A dust flap in a car door lock must close by itself each time the key is pulled out, about 15,000 times in ten years, in damp and salt. The spring sits on the flap's 1 mm hinge pin, between two ears 4.0 mm apart. It works between a fixed plate, whose face lies 1.65 mm in front of the pin's axis and is free for 2.6 mm above it, and the flap, whose inner face lies 1.35 mm from the axis and which reaches 4.8 mm below it. The flap opens by 88 degrees and should press only lightly on the key, with well under 1 N. Yearly need: 100,000.

A torsion coil on the pin needs no room of its own. It is bent from 0.25 mm stainless spring wire (301), which stands the damp uncoated.

The coil is 1.5 mm across the wire's centre, which leaves 1.25 mm inside over the 1 mm pin with the flap open. About ten turns at 0.3 mm pitch make it 3.3 mm long, so it turns freely between the ears.

Ten turns also keep it soft: 190,000 × 0.25⁴ / (64 × 1.5 × 10.2) = 0.76 N mm per radian. Opening by 88 degrees adds 1.2 N mm, or about 0.24 N at the flap's far edge, on top of the preload.

One straight leg, 2.6 mm long, lies on the fixed plate and ends about 2.2 mm above the pin's axis, within the free height. The other, 3.2 mm long, lies on the flap and stays short of its edge.

The program draws the spring free, as it is wound. Wound to the shape that it has on the open flap, it would not press at all and the flap would stay open. So the flap's leg is turned back by 118 degrees from its place on the open flap, which is 30 degrees past its place on the shut flap. Free, the spring has about 9.8 turns, 1.55 mm across the wire's centre. The preload is 0.76 × 0.52 = 0.4 N mm, and the open flap presses on the key with (0.4 + 1.2) / 4.8 = 0.33 N.

The part in CadQuery (millimetres):

```python
"""Shutter spring."""

import math
import cadquery as cq

BLADE_W = 8.5
BLADE_T = 2.5
CAP_SLOT = (BLADE_W + 0.6, BLADE_T + 0.4, 0.3)
FLAP_H = CAP_SLOT[1] + 0.5
FLAP_T = 0.3
PIN_Y = 3.1
PIN_BACK = 1.65
COIL_R, COIL_WIRE, COIL_PITCH, COIL_TURNS, CAP_LEG, FLAP_LEG = 0.75, 0.25, 0.3, 10, 2.6, 3.2  # the coil as it sits with the flap open
PRELOAD = 30  # degrees that the flap's leg is wound past its place on the shut flap
FLAP_DROP = PIN_Y + FLAP_H / 2
FLAP_OPEN = math.degrees(math.atan2(PIN_BACK, FLAP_DROP) + math.acos((PIN_Y - BLADE_T / 2) / math.hypot(PIN_BACK, FLAP_DROP)))


def shutter_spring_path():
    """Free, as wound: the first leg is where it lies on the fixed plate, toward +x, and the flap's leg is turned back.
    The pin's axis is z, and up is -y."""
    def lean(leg, wall):
        return math.degrees(math.asin((wall - COIL_WIRE / 2) / math.hypot(COIL_R, leg)) - math.atan(COIL_R / leg))
    start, end = lean(CAP_LEG, PIN_BACK), FLAP_OPEN - lean(FLAP_LEG, PIN_BACK - FLAP_T)
    turns = COIL_TURNS + (end - start) / 360
    height = COIL_PITCH * turns
    # Unwound from the open flap, the same wire makes fewer and wider turns
    free_turns = turns - (FLAP_OPEN + PRELOAD) / 360
    helix = cq.Wire.makeHelix(height / free_turns, height, COIL_R * turns / free_turns).Edges()[0]
    coil = helix.moved(cq.Location((0, 0, -height / 2), (0, 0, 1), start))
    p0, p1 = coil.startPoint(), coil.endPoint()
    return cq.Wire.assembleEdges([
        cq.Edge.makeLine(p0 - coil.tangentAt(0) * CAP_LEG, p0),
        coil,
        cq.Edge.makeLine(p1, p1 + coil.tangentAt(1) * FLAP_LEG),
    ])


path = shutter_spring_path()
d = COIL_WIRE

leg = path.Edges()[0]
result = (
    cq.Workplane(cq.Plane(origin=leg.startPoint(), normal=leg.tangentAt(0)))
    .circle(d / 2)
    .sweep(path, transition="transformed")
)
```
